Inside a small drum brake, two shoes are spread by a turning piece between their free ends. Design that piece, with its shaft.

Count along its axis from the inner face of the brake plate. The plate is 8 mm thick and has a 14 mm bore. The shoes lie from 2.5 to 17.5 inside. Their ends are flat, 8 mm apart when the brake is off, and each must move out by at least 1.5 mm within 12 degrees of turn. Outside the plate a lever, 6 thick, drives the piece through an opening 14.2 round with flats 10.15 apart, which lie parallel to the shoes' ends when the brake is off. The lever must not rub on the plate or work loose.

A spring pushes the lever with 600 N at 64 mm. The brake lives in dust and damp. One to a machine, 40 a year.

600 N at 64 mm is 38 N m on a slim shaft, so I choose 42CrMo4. It is turned in one piece, and the flats are milled.

The inner end is 20 mm round, milled to a blade 8 mm thick. Turned by 12 degrees, its corners stand 5.8 mm from the axis instead of 4, so each shoe moves 1.8 mm. They push about 8.1 mm off the axis: 38.4/(2 x 0.0081) = 2.4 kN a shoe before friction. The blade runs from 2 to 17 mm. The 2 mm left round behind it form a collar against the plate.

The shaft is 13.75 mm in the 14 mm bore. Flats 10 mm apart begin 8.5 mm out, so the lever seats there, half a millimetre clear of the plate. The shaft's full diameter ends 0.3 mm inside the lever. A locking nut on the M10 end therefore clamps the lever, not the shoulder. A relief groove ends the thread.

The model, in build123d:

```python
"""Brake cam."""

import math
from functools import cache
from build123d import *

def stepped(start, *steps, edge=0.5, bore=False):
    """A turned outline (radius, z) from steps of (diameter, up to z), with its standing corners chamfered."""
    out, side, z = [], -1 if bore else 1, start
    radii = [None, *(d / 2 for d, _ in steps), None]
    for k, (d, end) in enumerate(steps, 1):
        r = d / 2
        first, last = [0 if r == 0 else edge if other is None else max(0, min(edge, side * (r - other))) for other in (radii[k - 1], radii[k + 1])]
        points = [(r - side * first, z), (r, z + first), (r, end - last), (r - side * last, end)]
        for point in points:
            if not out or math.dist(point, out[-1]) > 1e-6:
                out.append(point)
        z = end
    return out


BRAKE_PLATE_T = 8
CAM_D = 20
CAM_T = 8
CAM_SHAFT_D = 14
CAM_FLATS = 10
LEVER_T = 6
CAM_SEAT = -BRAKE_PLATE_T - 0.5
CAM_SHOULDER, CAM_RELIEF, CAM_FROM = CAM_SEAT - LEVER_T + 0.3, (7.8, 3), 2
CAM_OUT = stepped(CAM_SEAT - LEVER_T - 14, (10, CAM_SHOULDER), (CAM_SHAFT_D - 0.25, 0), (CAM_D, 17))
LOW, HIGH = (Align.CENTER, Align.CENTER, Align.MIN), (Align.CENTER, Align.CENTER, Align.MAX)


def half(outside, inside=None):
    """The half section of a turned piece, for revolve."""
    inside = inside or [(0, outside[0][1]), (0, outside[-1][1])]
    return Face(Wire.make_polygon([(r, 0, z) for r, z in outside + inside[::-1]]))


def groove(d, start, width, over):
    """The half section of a groove down to diameter d in a round of diameter over."""
    return half([(over / 2 + 1, start), (over / 2 + 1, start + width)], [(d / 2, start), (d / 2, start + width)])


@cache
def make_brake_cam():
    with BuildPart() as cam:
        revolve(half(CAM_OUT), Axis.Z)
        revolve(groove(CAM_RELIEF[0], CAM_SHOULDER - CAM_RELIEF[1], CAM_RELIEF[1], 10), Axis.Z, mode=Mode.SUBTRACT)
        with Locations(*[(0, way * (CAM_T / 2 + 5), CAM_FROM) for way in (1, -1)]):
            Box(CAM_D, 10, CAM_D, align=LOW, mode=Mode.SUBTRACT)
        with Locations(*[(0, way * (CAM_FLATS / 2 + 5), CAM_SEAT) for way in (1, -1)]):
            Box(CAM_D, 10, CAM_D, align=HIGH, mode=Mode.SUBTRACT)
    return cam.part


result = make_brake_cam()
```
